Five lines, 12 to 26 mm thick, rise through the middle of a robot's swivel. The turret turns ±180° round them, so they twist and rub. The steel tube that they pass needs a lining.

The tube stands upright and still: 80 mm bore, 89.9 mm outside, 244 mm long. A seal with a 90 mm bore runs on its outside near the top and must be able to pass over the lining. The lines come in from the side below the tube and bend away again above it, so both mouths matter. The lining goes in from above and mustn't creep out. Leave at least 65 mm for the lines.

It will see warmth from the gearbox round it, and some grease. Quantity: 150 a year.

Acetal slides well against cable jackets and stands grease. It turns cleanly from tube stock, and at this volume turning needs no tooling.

The bore is 70 mm, with a wall of about 4.5 mm. The upper mouth is flared to 83 mm, so a line that bends away above lies on a slope and not on an edge. The lower mouth has a round of 4 mm, from the 70 mm bore out to 78 mm. A flare to 76 mm over a height of 15 mm would lean only 11° there, and a line that comes in from further aside would rub on the sharp edge where it ends. The foot also stands 6 mm out below the steel, whose own edge the lines then can't reach.

A collar, 88 mm across and 8 mm high, hangs on the tube's top. It is narrower than the tube, so the seal still passes over it.

Only the upper 60 mm is a press fit, 0.1 mm over the bore. Below that the liner is 79 mm across, so that it can grow downward when it warms, since plastic grows more than steel.

The press fit won't keep the liner from creeping upward, though, and the collar only stops it from sinking. On 80 mm, acetal shrinks about 0.008 mm more than steel per degree, so 13 degrees of cooling use up the 0.1 mm, and in the gearbox's warmth the grip slackens for good. So the foot has a bead, 81 mm across and 3 mm high, with its top 1 mm below the steel and a bevel beneath, so that it can be pressed through the bore and catches under the tube. That 1 mm lets the liner shrink through 40 degrees of cooling. The bead reaches only 0.5 mm past the bore, so its upper edge stays sharp. The tube's bore has a 1 mm bevel at its lower end, on which such a bead could ride back up, so the tube's designer is asked to break that edge by 0.2 mm at most. With the bead the liner doesn't slip in, but has to be pressed down the whole length of the tube. That squeezes the bead by 1.2%, from which acetal springs back.

The part in OpenSCAD (millimetres):

```openscad
// Tube liner. z = 0 is the underside of the robot's base; the steel tube stands from z = 202 to 446.

$fn = 180;

EDGE = 0.5;
DECK_UNDERSIDE = 212;
CABLE_TUBE_BORE = 80;
CABLE_TUBE_TOP = 446;

// an acetal liner, rounded below and flared above, hangs on its collar and keeps the harness off the steel
LINER_BORE = 70;
LINER_PRESS = 0.1;
LINER_FOOT = DECK_UNDERSIDE - 16;
LINER_TOP = CABLE_TUBE_TOP + 8;
LINER_R = (CABLE_TUBE_BORE - 1) / 2;
PRESS_R = (CABLE_TUBE_BORE + LINER_PRESS) / 2;
PRESS_START = CABLE_TUBE_TOP - 60;
PRESS_EDGE = 0.4 * (PRESS_R - LINER_R);
COLLAR_R = 88 / 2;

LINER_ROUND = 4;  // the lower mouth gets a round instead of a chamfer

// the bead catches under the steel tube, 1 below its end
BEAD_D = CABLE_TUBE_BORE + 1;
BEAD_TOP = DECK_UNDERSIDE - 11;

// The half section of the liner, with its square outer corners chamfered.
module liner_section() {
    polygon([
        [LINER_R, LINER_FOOT],
        [LINER_R, PRESS_START],
        [PRESS_R - PRESS_EDGE, PRESS_START],
        [PRESS_R, PRESS_START + PRESS_EDGE],
        [PRESS_R, CABLE_TUBE_TOP],
        [COLLAR_R - EDGE, CABLE_TUBE_TOP],
        [COLLAR_R, CABLE_TUBE_TOP + EDGE],
        [COLLAR_R, LINER_TOP - EDGE],
        [COLLAR_R - EDGE, LINER_TOP],
        [LINER_BORE / 2 + 6.5, LINER_TOP],
        [LINER_BORE / 2 + 2.5, LINER_TOP - 5],
        [LINER_BORE / 2, LINER_TOP - 18],
        for (a = [180:5:270])
            [LINER_BORE / 2 + LINER_ROUND * (1 + cos(a)),
             LINER_FOOT + LINER_ROUND * (1 + sin(a))]
    ]);
}

// bevelled beneath; its upper edge must stay sharp
module bead_section() {
    polygon([
        [BEAD_D / 2 - 1.5, BEAD_TOP - 4],
        [BEAD_D / 2, BEAD_TOP - 1],
        [BEAD_D / 2, BEAD_TOP],
        [BEAD_D / 2 - 1.5, BEAD_TOP]
    ]);
}

rotate_extrude()
    union() {
        liner_section();
        bead_section();
    }
```
